This gear takes a small motor's torque to a quadcopter's propeller. Heights are from the upper face of the rotor's top bearing.

- Nylon pinion: 14 teeth, module 0.3, 20°, profile shift +0.25, teeth at 0.5 to 4.1, axis 13.2 mm away. The ratio should be about 5.3, with 0.1 mm of backlash.
- Steel shaft: plain, 1.99 mm across, up to 0.7, then tapered to a 1.9 mm knurl from 1 to its tip at 8. The gear is pressed on and must end 0.1 mm above the bearing, whose turning ring is 2.9 mm across and whose fixed ring begins at 4.1 mm.
- Propeller: sits on the gear's end at 16. Its socket is round, about 4.9 mm at height 7.5, with two flats 3.88 mm apart above 12.5. One 1.7 mm screw reaches down to 11.8.
- Torque 6 mN m continuous, 12 peak; lift 0.83 N; 7,500 rpm.
- Room for the wheel: heights 0.2 to 5, radius 12.5.
- 400,000 a year.

With the pinion fixed, 74 teeth give 5.29:1 and exactly 13.2 mm between centres. A shift of -0.25 matches the pinion's. At peak torque the teeth carry 12 / 11.1 = 1.1 N over a 2.5 mm face, which is light for acetal. Acetal also runs dry against another plastic, and moulding gives teeth and hub in one shot.

The wheel is thinned to a 1.1 mm web with six 4.6 mm holes, to save weight. Its face lies within the pinion's at both ends.

A tall hub, 5 mm across at the root, reaches the propeller. Two flats 3.8 mm apart carry the torque, so the screw only holds the propeller down. The bore is 1.82 mm, 0.08 mm under the knurl, and ends at the shaft's tip; that stop leaves the 0.1 mm of end play. A 3.7 mm boss below faces the bearing's inner ring and misses the fixed one.

The bore's mouth is 2.05 mm from its lower end up to height 1.1, which clears the plain shaft by 0.06 mm. A lead-in above that narrows it to 1.82 mm by height 1.5, and from there it grips the knurl. A bore that narrowed to 1.82 mm by height 0.6 would meet the shaft where it is still 1.99 mm: 0.17 mm of interference, a 9% stretch that can split the boss or hold the gear off its stop.

The part in CadQuery (millimetres):

```python
"""Gear. The top bearing's upper face, from which the brief's heights count, lies at z = 31.5."""

import math
import cadquery as cq

RIB = 1.0
DRAFT = 1.5  # degrees, outside walls
FINE = 0.6  # degrees, bosses, ribs and bores
SCREW = 1.7  # thread-forming screws
PILOT = 1.3
MODULE = 0.3
GEAR_TEETH = 74
SHIFT = 0.25
BACKLASH = 0.1
GEAR_Z, GEAR_FACE, GEAR_WEB, GEAR_HUB = 32.6, 2.5, 1.1, 5
GEAR_HOLES, GEAR_HOLE, GEAR_HOLE_R = 6, 4.6, 6.4
FLATS = 3.8
FLATS_Z = 44
HUB_TOP = 47.5
SHAFT_L = 20
KNURL = 1.9
TUBE_Z = (19.5, 31.5)


def lean(height, degrees):
    return abs(height) * math.tan(math.radians(degrees))


def polar(radius, degrees):
    return radius * math.cos(math.radians(degrees)), radius * math.sin(math.radians(degrees))


def post(z0, z1, d, draft=FINE):
    """A boss or hole: d across at z0, narrowing toward z1; with a negative draft it widens."""
    cone = cq.Solid.makeCone(
        d / 2, d / 2 - lean(z1 - z0, draft), abs(z1 - z0), cq.Vector(0, 0, z0), cq.Vector(0, 0, z1 - z0)
    )
    return cq.Workplane(obj=cone)


def teeth(count, shift):
    """The outline of an involute spur gear, with a tooth on +x."""
    pitch = MODULE * count / 2
    base = pitch * math.cos(math.radians(20))
    tip, root = pitch + MODULE * (0.9 + shift), pitch - MODULE * (1.25 - shift)
    thick = MODULE * (math.pi / 2 + 2 * shift * math.tan(math.radians(20))) - BACKLASH / 2

    def involute(r):
        a = math.acos(base / r)
        return math.tan(a) - a

    def half(r):
        return math.degrees(thick / (2 * pitch) + involute(pitch) - involute(r))

    outline = cq.Workplane("XY", origin=(0, 0, GEAR_Z))
    for k in range(count):
        a = 360 * k / count
        up = [polar(r, a - half(r)) for r in (root, (root + tip) / 2, tip)]
        down = [polar(r, a + half(r)) for r in (tip, (root + tip) / 2, root)]
        outline = outline.lineTo(*up[0]) if k else outline.moveTo(*up[0])
        outline = outline.threePointArc(up[1], up[2]).lineTo(*down[0]).threePointArc(down[1], down[2])
    return outline.close()


def gear_hub():
    """The gear's tall hub with its two flats. The flats take the torque, so that the screw has none."""
    top = HUB_TOP + 1
    flat = (
        cq.Workplane("YZ")
        .polyline([(FLATS / 2, FLATS_Z), (4, FLATS_Z), (4, top), (FLATS / 2 - lean(top - FLATS_Z, FINE), top)])
        .close()
        .extrude(4, both=True)
    )
    return post(GEAR_Z, HUB_TOP, GEAR_HUB).cut(flat).cut(flat.mirror("XZ"))


gear = teeth(GEAR_TEETH, -SHIFT).extrude(GEAR_FACE)
gear = gear.cut(post(GEAR_Z + GEAR_WEB, GEAR_Z + GEAR_FACE, MODULE * (GEAR_TEETH - 3) - 2 * RIB, -DRAFT))
gear = gear.union(gear_hub()).union(post(GEAR_Z, TUBE_Z[1] + 0.1, 3.7))

holes = (
    cq.Workplane("XY", origin=(0, 0, GEAR_Z))
    .polarArray(GEAR_HOLE_R, 0, 360, GEAR_HOLES)
    .circle(GEAR_HOLE / 2)
    .extrude(GEAR_WEB)
)
gear = gear.cut(holes)

grip = TUBE_Z[0] + SHAFT_L
bore = (KNURL - 0.08) / 2  # it bottoms on the shaft's tip, which leaves the bearings 0.1 of end play
mouth = 2.05 / 2  # clears the shaft's plain part, 1.99 across, and its taper to the knurl
taper = lean(HUB_TOP - grip, FINE) / 2
shaft_and_screw = (
    cq.Workplane("XZ")
    .polyline([
        (0, TUBE_Z[1]),
        (mouth, TUBE_Z[1]),
        (mouth, TUBE_Z[1] + 1.1),
        (bore, TUBE_Z[1] + 1.5),
        (bore, grip),
        # the hole of a thread-forming screw, with its lead-in
        (PILOT / 2 - taper, grip),
        (PILOT / 2 + taper, HUB_TOP - 0.3),
        (SCREW / 2, HUB_TOP),
        (0, HUB_TOP),
    ])
    .close()
    .revolve(360, (0, 0), (0, 1))
)

result = gear.cut(shaft_and_screw)
```
